- Seals the front plate of a speaker against 1 m of water for 30 minutes.
- Datum: centre of the plate, at the tip of the housing's tongue; z toward the groove's floor.
- The plate's groove runs round a square of 111.7 mm, corner radius 9.85, measured on its centreline. It is 1.5 mm wide and 2.15 deep, with its floor at z 1.55.
- The housing's tongue, 0.7 wide, enters the groove by 0.6 mm. It runs 0.25 outside the centreline.
- Screws about 49 mm apart pull the plate down to a hard stop. Between them the plate can bow a little.
- The plate is turned over for assembly, and the seal must not fall out.
- 50,000 a year, plus spares.

A round cord that fits a groove 1.5 mm wide is at most 1.5 high, and wouldn't even bridge the 1.55 mm between floor and tongue. So the section is an oval, 1.3 wide and 2.2 high. The tongue squeezes it by 0.65 mm, or 29.5 %. That reserve is meant for the places between screws, where bowing and tolerances may leave about 17 %.

Rubber changes shape but not volume. The oval has 2.25 mm² and the closed groove beside the tongue about 2.8, so there is room to bulge.

I take silicone of 40 Shore A: soft, so that it bows the plate little, and slow to take a set. It is compression moulded as an endless ring, with the flash at its sides, away from the two sealing bands.

Twenty-four nubs, 1.8 mm across, grip the groove's sides and hold the ring when the plate is turned over.

The model, in FreeCAD:

```python
"""Gasket. Endless oval cord of 40 Shore A, at its free size; its nubs grip the sides of the plate's groove.

z = 0 lies at the cord's mid-height; squeezed in place, that is 0.775 from the tongue's tip, the brief's datum.
"""

import math
import FreeCAD as App
import Part
from FreeCAD import Vector

SIDE, DEPTH, CORNER = 118, 25, 13
DRAFT = 1
TONGUE_Z = 22
GROOVE_INSET = 3.1
GROOVE_W = 1.5
GASKET_W, GASKET_H, GASKET_NUBS = 1.3, 2.2, 24

Z = Vector(0, 0, 1)


def slope(degrees):
    return math.tan(math.radians(degrees))


def half_side(z):
    """From the middle to the drafted outside of a wall."""
    return SIDE / 2 - (DEPTH - z) * slope(DRAFT)


inset = GROOVE_INSET + SIDE / 2 - half_side(TONGUE_Z)
half, r = SIDE / 2 - inset, CORNER - inset
flat = half - r

# One side and the corner after it, four times round
start = Vector(-flat, -half, 0)
side_end = Vector(flat, -half, 0)
corner_mid = Vector(flat + r * math.sqrt(0.5), -flat - r * math.sqrt(0.5), 0)
corner_end = Vector(half, -flat, 0)
edges = []
for quarter in range(4):
    turn = App.Rotation(Z, 90 * quarter)
    a, b, c, d = [turn.multVec(p) for p in (start, side_end, corner_mid, corner_end)]
    edges.append(Part.LineSegment(a, b).toShape())
    edges.append(Part.Arc(b, c, d).toShape())
path = Part.Wire(edges)

oval = Part.Ellipse(start + Vector(0, 0, GASKET_H / 2), start + Vector(0, -GASKET_W / 2, 0), start)
cord = path.makePipeShell([Part.Wire([oval.toShape()])], True, False)

# Nubs evenly spaced along the cord
quarter_length = 2 * flat + r * math.pi / 2
nubs = []
for n in range(GASKET_NUBS):
    quarter, s = divmod((n + 0.5) * 4 * quarter_length / GASKET_NUBS, quarter_length)
    along = min(s, 2 * flat)
    bend = math.degrees((s - along) / r)
    nub = Part.makeCylinder(GROOVE_W / 2 + 0.15, GASKET_H / 3, Vector(-flat + along, -half, -GASKET_H / 6))
    nub.rotate(Vector(flat, -flat, 0), Z, bend)
    nub.rotate(Vector(0, 0, 0), Z, 90 * quarter)
    nubs.append(nub)

result = cord.fuse(nubs)
Part.show(result)
```
